- Fixed half of an optical meter's measuring port: holds the photodiode and carries a screw-on plug adapter.
- Datum: outer face of the port plate, z = 0, outward positive, in mm.
- Plate: 3 thick, 8.2 hole, two keys 11.7 apart and 1.2 high. Behind it: a 0.4 earth tag and a 2 thick M8 x 0.75 nut.
- Photodiode: TO-46 can, 4.7 across and 3 high, rim up to 5.84 with a tab about 1 wide; leads on a 2.54 circle, running inward.
- Adapter: starts at z = 2, inner thread M10 x 0.75 up to z = 5.9, and from z = 7.1 an 8.00 bore to centre. It clamps the 8 mm foot of a ferrule guide against this part at z = 8.2.
- The diode's window must lie just below that foot, never loaded, and bare for cleaning once the adapter is off.
- Plug push 50 N; the part earths the port.
- 20,000 a year.

It must conduct, hold fine threads and keep the diode centred, so I turn it from brass C360 and nickel plate it.

The shank is 7 mm long: plate, tag and nut take 5.4 mm. Two flats on the 13.5 mm flange, 11.5 mm apart, sit between the plate's keys and stop it turning. The flange is 1.2 mm thick, so the adapter clears it by 0.8 mm and tightens on the ferrule guide instead.

Above the M10 thread a 7.95 mm nose centres the adapter. The diode stands in a 5.9 mm pocket whose floor is at z = 5.0. Its window then ends 0.2 mm below the nose's rim, and the push goes past it through the rim: 50 N on about 13.6 mm² is under 4 MPa. A 2 mm slot in the nose takes the can's tab. The leads run through a 4.2 mm bore. A relief next to the flange lets the M10 thread run out.

The model, in CadQuery:

```python
"""Receptacle. The flange's seat is z = 0. The diode stands on the floor of the pocket, and its window lies bare once the adapter is off."""

import cadquery as cq

PLAY = 0.2
THREAD_D = 8
NECK_L = 1.2
LEAD_IN = 0.3
SHANK_L, FLANGE_D, FLANGE_T, FLANGE_AF, EDGE = 7, 13.5, 1.2, 11.5, 0.4
MOUNT_D = 10
MOUNT_TOP = 5.6
NOSE_D = 7.95
NOSE_TOP = 8.2
CAN_L = 3
POCKET_D, POCKET_Z, TAB_SLOT, CABLE_BORE = 5.9, NOSE_TOP - CAN_L - PLAY, 2, 4.2  # for the largest rim and tab of JEDEC TO-46

neck, root = FLANGE_T + NECK_L, MOUNT_D - 1
profile = [
    (CABLE_BORE, EDGE - SHANK_L), (CABLE_BORE + 2 * EDGE, -SHANK_L), (THREAD_D - 2 * EDGE, -SHANK_L), (THREAD_D, EDGE - SHANK_L), (THREAD_D, 0),
    (FLANGE_D, 0), (FLANGE_D, FLANGE_T), (root, FLANGE_T), (root, neck), (MOUNT_D, neck), (MOUNT_D, MOUNT_TOP - 0.5), (root, MOUNT_TOP), (NOSE_D, MOUNT_TOP),
    (NOSE_D, NOSE_TOP - LEAD_IN), (NOSE_D - 2 * LEAD_IN, NOSE_TOP), (POCKET_D, NOSE_TOP), (POCKET_D, POCKET_Z), (CABLE_BORE, POCKET_Z)]

tab_slot = (
    cq.Workplane("XY", origin=(0, -MOUNT_D / 2, POCKET_Z))
    .box(TAB_SLOT, MOUNT_D, NOSE_TOP, centered=(True, True, False))
)

receptacle = (
    cq.Workplane("XZ")
    .polyline([(d / 2, z) for d, z in profile])
    .close()
    .revolve(360, (0, 0, 0), (0, 1, 0))
    .intersect(cq.Workplane("XY").box(2 * FLANGE_D, FLANGE_AF, 3 * NOSE_TOP))
    .cut(tab_slot)
)

result = receptacle
```
